The sides of our hospital cart are glazed with clear 3 mm sheet. The sheet stands in slots 8.4 mm wide and 14.5 mm deep, which run all round an opening 605 mm long and 203 mm high. On its own it would rattle. I want a grey border in front of each pane that takes up the rest of the slot and leaves a wide view of the shelves. Pane and border have the same outline and are slid down between the posts before the upper rail goes on. Nothing loads the border but a cleaning cloth; the cart lives indoors and may warm up by 20 degrees in the sun behind a window. There are eight to a cart, 1,600 a year.

With a 3 mm pane in an 8.4 mm slot, a 5 mm frame leaves 0.4 mm: enough to slide, too little to rattle much. I rout it from 5 mm ABS sheet coloured grey all through, so the cut edge needs no paint. A laser would melt and brown that edge, and burning ABS gives off poisonous fumes. A moulding of this size would need a large tool for a flat shape.

The outline is 632 × 230 mm, which reaches 13.5 mm into each post's slot and leaves 1 mm free beyond. ABS grows by about 632 × 0.00008 × 20 = 1 mm when it warms by 20 degrees, and the two gaps at the ends take that up.

The view is 563 × 161 mm, so 21 mm of border shows at the ends. The frame rests on the floor of the lower slot, which leaves 20 mm in sight below and 22 mm above. The view's corners have a 20 mm radius, which a cloth follows easily and which starts no cracks. The outer corners are rounded by 3 mm. The slots hold the frame, so it has no screw holes.

CAD program (build123d, mm):

```python
"""Side window frame."""

from build123d import *

PROFILE = 45
CORE_HALF = 8
POST_X = 325
TIER = 248
SIDE_RAIL_L = 2 * POST_X - PROFILE
PANE_T, WINDOW_FRAME_T, PANE_LAP, PANE_R = 3, 5, 13.5, 3
WINDOW_BORDER, WINDOW_R = 21, 20
WINDOW_H = TIER - PROFILE + 2 * PANE_LAP
BUTTON_H = 139
WINDOW_DROP, NOTCH_L, NOTCH_W = PROFILE / 2 - CORE_HALF - PANE_LAP, 11, 8


def pane(length, height, notched=False, t=PANE_T):
    """The outline that pane and frame share. The notch is for other windows of the cart; this frame has none."""
    with BuildPart() as sheet:
        with BuildSketch():
            RectangleRounded(length, height, PANE_R)
            if notched:
                with Locations((-length / 2, BUTTON_H - (TIER - PROFILE) / 2 + WINDOW_DROP)):
                    SlotOverall(2 * NOTCH_L, NOTCH_W, mode=Mode.SUBTRACT)
        extrude(amount=t)
    return sheet.part


span = SIDE_RAIL_L
notched = False

with BuildPart() as frame:
    add(pane(span + 2 * PANE_LAP, WINDOW_H, notched, WINDOW_FRAME_T))
    with BuildSketch():
        RectangleRounded(span - 2 * WINDOW_BORDER, TIER - PROFILE - 2 * WINDOW_BORDER, WINDOW_R)
    extrude(amount=WINDOW_FRAME_T, mode=Mode.SUBTRACT)

result = frame.part
```
